Safety scanners at both ends of a driverless tractor are each held by a pair of brackets. This is the right-hand one. Sizes count from the scanner's centreline, its underside, and the wall behind it.

- Scanner: 86 mm wide, 0.4 kg, its back 4.9 mm and its front 61 mm from the wall. Its side has M4 threads 18 and 40 mm from the wall, 9 mm up.
- The optical window starts 32 mm up and must stay clear.
- Two leads leave the underside, about 25 mm from the wall, and should be shielded from knocks in front.
- Wall: one M5 thread, 20 mm from the centreline and 7 mm below the underside. The left-hand bracket uses the other half of the wall.
- The recess's floor is 20 mm below the underside. In front there is room up to 90 mm from the wall.
- One scanner is mounted upside down. Two per vehicle, 240 a year.

The scanner is light, so stiffness and a clear view matter more than strength. The bracket is laser-cut from 1.9 mm DC01 and folded twice.

Its main face, the ear, lies flat against the scanner's side and has two 4.5 mm holes. Its top is 18 mm above the underside, 14 mm below the window. The foot turns inward along the wall, with a 5.5 mm hole for its screw, and ends 2 mm before the centreline to leave room for its partner.

The ear runs on to 74 mm from the wall, 13 mm beyond the scanner. There a lip turns 39 mm inward, from 17 to 1 mm below the underside. It stiffens the ear's free end, and shields the leads from anything broader than 12 mm: it ends 6 mm from the centreline, so with its partner it leaves a gap of 12 mm, through which the leads slip as the scanner goes in. A lip of 16 mm would leave 58 mm open right in front of them. A 6 mm hole in the lip, in line with the wall's screw, lets the key through; the screw itself is put in over the lip, before the scanner. The left-hand bracket's designer is asked for the same 39 mm lip and 6 mm hole. The lower edge stays 3 mm above the recess's floor. Nothing depends on gravity, so the bracket also works upside down.

The model, in FreeCAD:

```python
"""Right scanner bracket, drawn in its place at the vehicle's nose.

The wall is at y = -110 and the scanner stands before it, toward -Y. The scanner's underside is at z = 148 and its centreline at x = 0; the bracket lies on -X.
"""

import FreeCAD as App
import Part
from FreeCAD import Vector

X, Y, Z = Vector(1, 0, 0), Vector(0, 1, 0), Vector(0, 0, 1)

SKIN = 1.9
CLEAR = {3: 3.4, 4: 4.5, 5: 5.5, 6: 6.6, 8: 9, 10: 11, 12: 13.5}  # ISO 273, medium
RECESS_Y = -110
SCANNER_W = 86
CRADLE_LOW, CRADLE_HIGH, CRADLE_TIP, CRADLE_REACH, CRADLE_LIP = 131, 166, 147, 74, 39
CRADLE_SCREW_X, CRADLE_SCREW_Z = 20, 141
CRADLE_KEY_HOLE = 6  # in the lip, for the key of the wall's screw
SCANNER_SCREWS = [(-128, 157), (-150, 157)]  # y, z

x, tip = -(SCANNER_W / 2 + SKIN), RECESS_Y - CRADLE_REACH
height = CRADLE_HIGH - CRADLE_LOW


def upright_edges(shape, at_x):
    """The full-height edges at one x."""
    return [e for e in shape.Edges if abs(e.Length - height) < 1e-3 and abs(e.CenterOfMass.x - at_x) < 1e-3]


# Foot, ear and lip, seen from above
section = [
    (-2, RECESS_Y),
    (x, RECESS_Y),
    (x, tip),
    (x + CRADLE_LIP, tip),
    (x + CRADLE_LIP, tip + SKIN),
    (x + SKIN, tip + SKIN),
    (x + SKIN, RECESS_Y - SKIN),
    (-2, RECESS_Y - SKIN),
]
points = [Vector(px, py, CRADLE_LOW) for px, py in section]
bracket = Part.Face(Part.makePolygon(points + points[:1])).extrude(Z * height)

# Bends, with an inner radius of one thickness
bracket = bracket.makeFillet(SKIN, upright_edges(bracket, x + SKIN))
bracket = bracket.makeFillet(2 * SKIN, upright_edges(bracket, x))

# The ear slopes down to the low lip
notch = [
    (tip - 1, CRADLE_TIP),
    (tip + 8, CRADLE_TIP),
    (tip + 24, CRADLE_HIGH),
    (tip + 24, CRADLE_HIGH + 1),
    (tip - 1, CRADLE_HIGH + 1),
]
points = [Vector(x - 1, py, pz) for py, pz in notch]
bracket = bracket.cut(Part.Face(Part.makePolygon(points + points[:1])).extrude(X * (CRADLE_LIP + 2)))

# Screw holes
holes = [
    Part.makeCylinder(CLEAR[5] / 2, 3 * SKIN, Vector(-CRADLE_SCREW_X, RECESS_Y + SKIN, CRADLE_SCREW_Z), -Y),
    Part.makeCylinder(CRADLE_KEY_HOLE / 2, 3 * SKIN, Vector(-CRADLE_SCREW_X, tip - SKIN, CRADLE_SCREW_Z), Y),
]
holes += [Part.makeCylinder(CLEAR[4] / 2, 3 * SKIN, Vector(x - SKIN, y, z), X) for y, z in SCANNER_SCREWS]
for hole in holes:
    bracket = bracket.cut(hole)

result = bracket.removeSplitter()
Part.show(result)
```
